When a child forces the arms of our toy, its clutch slips: a plastic gear turns under the end of a coil spring. The spring's end must not dig into the gear. Design the piece that goes between them.

All sizes in mm, z along the shaft. The gear is acetal; its hub is Ø11.4, bored 7.78, and ends at z 18. The spring is 10.3 outside, of 1.1 wire, and gives the right force, 26 N, at 8.0 long; its far seat is at z 27. In a slip the gear rises 0.8 and the force grows to 31 N. Both sit round a Ø7.6 bush, inside a housing of Ø13.3. Greased. We need 100,000 a year.

From the gear's hub at z 18 to the spring's far seat is 9 mm, and the spring needs 8, so the ring is 1.0 mm thick.

It is a plain flat ring, 11.4 mm outside like the gear's hub, so the whole hub face carries the load. With a 7.8 mm bore that is 54 mm², and 31 N gives 0.6 MPa, which is low for greased plastic. The spring's cut end bears on the ring, and the sliding moves to the smooth face below.

The bore leaves 0.2 mm on the bush, so the ring follows the gear up and down without jamming.

PA6 is chosen because the gear is acetal, and the two slide on each other better than either on itself. It is injection moulded, with 2 degrees of draft on the rim.

The model, in CadQuery:

```python
"""Thrust ring. Keeps the spring's end from digging into the slipping gear."""

import cadquery as cq

PLAY = 0.1
WHEEL_Z = [(2.5, 5.0), (5.5, 8.0), (8.5, 11.5), (12.0, 17.0)]
JOURNAL_D = 7.6
GEAR_HUB = 1.0
RING_D = 11.4
RING_T = 1.0
RING_Z = WHEEL_Z[3][1] + GEAR_HUB

ring = (
    cq.Workplane("XY", origin=(0, 0, RING_Z))
    .circle(RING_D / 2)
    .extrude(RING_T, taper=2)
    .cut(
        cq.Workplane("XY", origin=(0, 0, RING_Z))
        .circle(JOURNAL_D / 2 + PLAY)
        .extrude(RING_T)
    )
)

result = ring
```
